Two posts carry our robot's tray, and each needs a brace to the deck it stands on. For one post, take x outward from its outer face, y along the robot from its middle, and z up from the deck, in mm.

- Post: 30 x 30 x 2 steel tube, y -15 to 15.
- Deck: 5 mm aluminium, with M8 fixings at x 23, y ±60 and ±175. The outer two screw into pillars below.
- Circuit boards stand from x 48 outward.
- Cables cross the plane of the post's outer face at y 66 to 82, z 67 to 91, and must be able to pass with their plugs.
- A USB plug reaches through at y 32, z 169, and needs Ø20.

The other post takes the same piece turned half round, so openings are needed at both ends. 40 kg on the tray's front corner, 346 ahead, bends the mast forward with 136 N m; let one brace take it all. 24 a year, indoors.

The moment acts along the robot, so a long thin web in that plane is enough. S235 sheet, 2.5 mm, is laser-cut and bent once. The web is welded to the post's side, and the foot turns outward to take the bolts.

The foot is 380 long and 40 wide, which leaves 8 to the boards. With the end screws 350 apart, one sees 136 / 0.35 = 390 N. The web rises 215 up the post. Just under its rounded top it is 46 wide, 8 more than the post on each side, for the fillet.

Ø72 holes at y ±68, z 72 pass cables and plugs, with a grommet over the sheet's edge. Through both holes the web sees 136,000 / 25,800 = 5 MPa. The Ø20 holes stand at y ±32, where the web is narrower; there it sees 26 at most, as the post still shares the load. Both patterns are symmetrical, so one piece serves both posts.

The model, in CadQuery:

```python
"""Mast gusset. x = 0 is the face that lies on the post, z = 0 the deck."""

import math
import cadquery as cq

SIDES = (1, -1)  # the two ends, toward +y and -y
CLEAR = {3: 3.4, 4: 4.5, 5: 5.5, 6: 6.6, 8: 9}  # ISO 273 clearance holes
DECK_Z = 66
DECK_T = 8
DECK_TOP = DECK_Z + DECK_T
PILLAR_H = 220
PILLAR_X = 108
PILLAR_Y = 175
UPPER_Z = DECK_TOP + PILLAR_H
UPPER_T = 5
UPPER_TOP = UPPER_Z + UPPER_T
POST = 30
POST_X = 70
GUSSET_T, GUSSET_L, GUSSET_H, GUSSET_FOOT, GUSSET_BOLT_Y = 2.5, 380, 215, 40, 60
GUSSET_HOLE = 72
GUSSET_HOLE_AT = (68, 72)
PLUG_HOLE, PLUG_HOLE_Y = 20, 32  # in the gussets, for a USB plug to the control board
CONTROL_Z = 468


t, half, bolt_x = GUSSET_T, GUSSET_L / 2, PILLAR_X - POST_X - POST / 2
mid = math.sqrt(0.5)

# The foot and its bend, at an inner radius of one thickness
foot = (
    cq.Workplane("XZ")
    .moveTo(0, 2 * t)
    .threePointArc((2 * t * (1 - mid), 2 * t * (1 - mid)), (2 * t, 0))
    .lineTo(GUSSET_FOOT, 0)
    .lineTo(GUSSET_FOOT, t)
    .lineTo(2 * t, t)
    .threePointArc((t * (2 - mid), t * (2 - mid)), (t, 2 * t))
    .close()
    .extrude(half, both=True)
    .edges("|Z and >X")
    .fillet(3)
)

web = (
    cq.Workplane("YZ")
    .polyline([(-half, 2 * t), (half, 2 * t), (half, 28), (POST / 2 + 8, GUSSET_H), (-POST / 2 - 8, GUSSET_H), (-half, 28)])
    .close()
    .extrude(t)
    .edges("|X and (not <Z)")
    .fillet(8)
)

gusset = (
    web.union(foot)
    .copyWorkplane(cq.Workplane("YZ"))
    .pushPoints([(end * GUSSET_HOLE_AT[0], GUSSET_HOLE_AT[1]) for end in SIDES])
    .circle(GUSSET_HOLE / 2)
    .cutBlind(t)
    .copyWorkplane(cq.Workplane("YZ"))
    .pushPoints([(end * PLUG_HOLE_Y, CONTROL_Z - UPPER_TOP) for end in SIDES])
    .circle(PLUG_HOLE / 2)
    .cutBlind(t)
    .copyWorkplane(cq.Workplane("XY"))
    .pushPoints([(bolt_x, end * y) for end in SIDES for y in (PILLAR_Y, GUSSET_BOLT_Y)])
    .circle(CLEAR[8] / 2)
    .cutBlind(t)
)

result = gusset
```
